Crews change a robot's battery by dropping it through a hatch, often without looking. The tray below must catch it and guide it onto its socket. Datum: the tray's centre, its underside as height 0, y toward the tail.
- Pack: 165 × 83 × 120 mm, 2.7 kg.
- Hatch opening: 178 × 102 mm, centred above.
- Socket: 28 × 14 mm body through the floor at y -12, M3 screws at x ±20. It tolerates 1.5 mm of offset.
- Posts below: M4 at x ±70, y ±30.
- A leaf latch, 30 mm wide, stands on the outside of the rear wall on two M3 studs at x ±8, height 46. Above height 56 it must be free to move.
- Slopes to 30°, knocks; 2,500 a year.

The pack can come through the opening 6.5 mm off centre sideways and 9.5 mm lengthwise. I fold the tray from one 2 mm aluminium sheet and lean the top of its walls outward by 30° over 16 mm. That widens the mouth by 9.2 mm a side; with the play below, it catches the pack wherever the opening lets it through.

Below the flare the walls leave 0.5 mm a side. That is less than the socket's 1.5 mm, so the walls take the knocks and not the contacts. They are 60 mm high, half the pack's height, which keeps it from rocking on a slope.

The rear flare is cut away over 34 mm, from height 56 up, so that the latch can move. The floor has the socket's cutout with 0.2 mm round it, and plain holes for the screws.

The model, in CadQuery:

```python
"""Battery tray. Its flared rim catches the pack wherever the opening lets it through."""

import math
import cadquery as cq

SIDES = (1, -1)  # right, left
CLEAR = {3: 3.4, 4: 4.5, 5: 5.5, 6: 6.6, 8: 8.4}  # clearance holes by thread
SEAM_GAP = 0.2  # between folded walls at a corner
PACK_W = 165
PACK_L = 83
PACK_PLAY = 0.5
TRAY_H = 60
TRAY_T = 2
FLARE_H = 16
FLARE_ANGLE = 30
TRAY_W, TRAY_L = (size + 2 * (PACK_PLAY + TRAY_T) for size in (PACK_W, PACK_L))
LATCH_W = 30
LATCH_Z = 46
LATCH_SPOTS = [(s * 8, LATCH_Z) for s in SIDES]
TRAY_SPOTS = [(a * 70, b * 30) for a in SIDES for b in SIDES]
DOCK_Y, DOCK_W, DOCK_L, DOCK_SCREWS = -12, 28, 14, 20


def strip(width, run, t):
    """Bent sheet: a floor and two flared walls, width over the walls; the inside radius is one thickness."""
    x, angle = width / 2, math.radians(FLARE_ANGLE)
    miter = t / 2 * math.tan(angle / 2)
    tip = x - t / 2 + FLARE_H * math.tan(angle)
    dx, dz = t / 2 * math.cos(angle), t / 2 * math.sin(angle)
    heel, heel_in = (x, 0), (x - t, t)
    knee, knee_in = (x, TRAY_H - miter), (x - t, TRAY_H + miter)
    top = TRAY_H + FLARE_H
    side = [heel, knee, (tip + dx, top - dz), (tip - dx, top + dz), knee_in, heel_in]
    body = (
        cq.Workplane("XZ")
        .polyline(side + [(-a, z) for a, z in side[::-1]])
        .close()
        .extrude(run, both=True)
    )
    for radius, corners in ((t, (heel_in, knee)), (2 * t, (heel, knee_in))):
        body = (
            body.edges("|Y")
            .filter(lambda e: any(math.hypot(abs(e.Center().x) - a, e.Center().z - z) < 0.01 for a, z in corners))
            .fillet(radius)
        )
    return body


def block(x0, x1, y0, y1, z0, z1):
    """A rectangle extruded from z0 to z1."""
    return (
        cq.Workplane("XY", origin=((x0 + x1) / 2, (y0 + y1) / 2, z0))
        .rect(abs(x1 - x0), abs(y1 - y0))
        .extrude(z1 - z0)
    )


def pan(width, length, z1, t):
    """A floor with four walls folded up; the end walls stand between the side walls."""
    x, y, knee = width / 2, length / 2, z1 - 2 * t
    body = strip(width, y - 2 * t, t).union(
        strip(length, x - 2 * t, t).rotate((0, 0, 0), (0, 0, 1), 90)
    )
    for s in SIDES:
        body = body.union(block(s * (x - t), s * x, -y, y, 2 * t, knee))
        body = body.union(block(t + SEAM_GAP - x, x - t - SEAM_GAP, s * (y - t), s * y, 2 * t, knee))
    return body


tray = pan(TRAY_W, TRAY_L, TRAY_H, TRAY_T)
tray = tray.cut(block(-LATCH_W / 2 - 2, LATCH_W / 2 + 2, 0, TRAY_L, TRAY_H - 2 * TRAY_T, TRAY_H + 2 * FLARE_H))
tray = tray.cut(
    cq.Workplane("XZ", origin=(0, TRAY_L / 2, 0)).pushPoints(LATCH_SPOTS).circle(3 / 2).extrude(TRAY_T)
)
tray = tray.cut(
    cq.Workplane("XY", origin=(0, DOCK_Y, 0))
    .rect(DOCK_W + 0.4, DOCK_L + 0.4)
    .extrude(TRAY_T)
    .edges("|Z")
    .fillet(2)
)
tray = tray.cut(cq.Workplane("XY").pushPoints(TRAY_SPOTS).circle(CLEAR[4] / 2).extrude(TRAY_T))
tray = tray.cut(
    cq.Workplane("XY")
    .pushPoints([(s * DOCK_SCREWS, DOCK_Y) for s in SIDES])
    .circle(CLEAR[3] / 2)
    .extrude(TRAY_T)
)

result = tray
```
